Please design the carrying grip for our portable cutting carriage. It sits at the rear between two steel side plates whose inner faces are 154 mm apart. Each plate is 8 mm thick and has a countersunk hole for an M6 x 20 screw on the grip's axis. The plates end there in a 29 mm wide rounding, and the grip should not stand out past it. The body's surface passes 40 mm from the axis, and a gloved hand must fit between.

The machine with all its gear weighs about 21 kg and is sometimes snatched up, so count on 420 N at mid-length. The grip also ties the two plates together. It gets sparks and damp. We need 400 a year.

A plain round bar does both jobs, grip and spacer. I turn it from free-cutting steel, 28 mm in diameter and 154 mm long, and paint it black. The diameter fills a gloved hand, stays inside the plates' 29 mm rounding and leaves 40 - 14 = 26 mm for the fingers. That is too little: a gloved hand needs about 50 mm behind a bar, so 24 mm are missing. A thinner bar can't win that back, and a cranked one would stand out past the rounding. I am therefore asking the side plates' designer to move the screw hole and its rounding 24 mm straight away from the body on both plates, which puts the axis 50 + 14 = 64 mm from the body's surface. This bar fits there unchanged; with the axis at 40 mm, a gloved hand does not fit.

Strength does not decide it: 420 N at mid-length gives 420 × 154 / 4 = 16 N m, and 7.5 MPa in this section. A tube would be lighter, but it would need threaded plugs in both ends. The solid bar simply takes an M6 thread, 15 mm deep, in each faced end. The 20 mm screw passes the 8 mm plate and reaches 12 mm into it.

Both ends are faced square, because they set the distance between the plates. A 0.4 mm chamfer takes off the sharp edge.

CAD program (build123d, mm):

```python
"""Handle."""

from math import radians, tan
from build123d import *

Z = Vector(0, 0, 1)
SIDES = (1, -1)
GAS = 13.16
FUEL = 16.66
PITCH = {3: 0.5, 4: 0.7, 5: 0.8, 6: 1, 7: 0.75, 8: 1.25, 12: 0.75, 16: 1.5, GAS: 1.337, FUEL: 1.337}
LEAD_IN = 0.4
DRILL_POINT = 140
WIDTH = 170
PLATE = 8
HALF = WIDTH / 2 - PLATE
HANDLE_D = 28
hole_table = []  # every hole made by the functions below, for the machines' programs


def facing(at, way, x_dir=None):
    return Location(Plane(at, x_dir=x_dir, z_dir=way))


def outline(corners, plane=Plane.XY):
    """A sketch through corners (x, y) or (x, y, radius)."""
    with BuildSketch() as sketch:
        points = [c[:2] for c in corners]
        area = sum(a[0] * b[1] - a[1] * b[0] for a, b in zip(points, points[1:] + points[:1]))
        Polygon(*(points if area > 0 else points[::-1]), align=None)
        for corner in corners:
            if len(corner) > 2:
                fillet(sketch.vertices().sort_by_distance((*corner[:2], 0))[0], corner[2])
    return plane * sketch.sketch


def turned(profile, mode=Mode.ADD):
    """Revolves (radius, z) corners about z."""
    revolve(outline(profile, Plane.XZ), Axis.Z, mode=mode)


def steps(*lengths, edge=LEAD_IN):
    """The corners of a shaft or bore of (diameter, from, to), with its outside edges chamfered."""
    corners = []
    for k, (d, start, end) in enumerate(lengths):
        r = d / 2
        corners += [(r - edge, start), (r, start + edge)] if k == 0 or d - lengths[k - 1][0] > 4 * edge else [(r, start)]
        corners += [(r, end - edge), (r - edge, end)] if k == len(lengths) - 1 or d - lengths[k + 1][0] > 4 * edge else [(r, end)]
    return corners


def shaft(*lengths, edge=LEAD_IN):
    turned([(0, lengths[0][1]), *steps(*lengths, edge=edge), (0, lengths[-1][2])])


def hole(kind, d, depth, places, along, profile, **more):
    with BuildPart(mode=Mode.PRIVATE) as tool:
        turned([(0, -3), (profile[0][0], -3), *profile])
    with Locations(*[facing(at, along) for at in places]):
        add(tool.part, mode=Mode.SUBTRACT)
    hole_table.extend(dict(kind=kind, d=d, depth=depth, at=Vector(at), along=Vector(along), **more) for at in places)


def point(d, depth, through):
    return [(d / 2, depth), (0, depth + (0 if through else d / 2 / tan(radians(DRILL_POINT / 2))))]


def core(thread):
    return round((thread - PITCH[thread]) * 10) / 10


def tapped(d, depth, places, along, through=False):
    end = point(d, depth, True) if through else [(d / 2, depth), (core(d) / 2, depth), *point(core(d), depth + 3 * PITCH[d], False)]
    hole("tap", d, depth, places, along, end, through=through)


with BuildPart() as part:
    shaft((HANDLE_D, -HALF, HALF))
    for s in SIDES:
        tapped(6, 15, [(0, 0, s * HALF)], -Z * s)

result = part.part
```
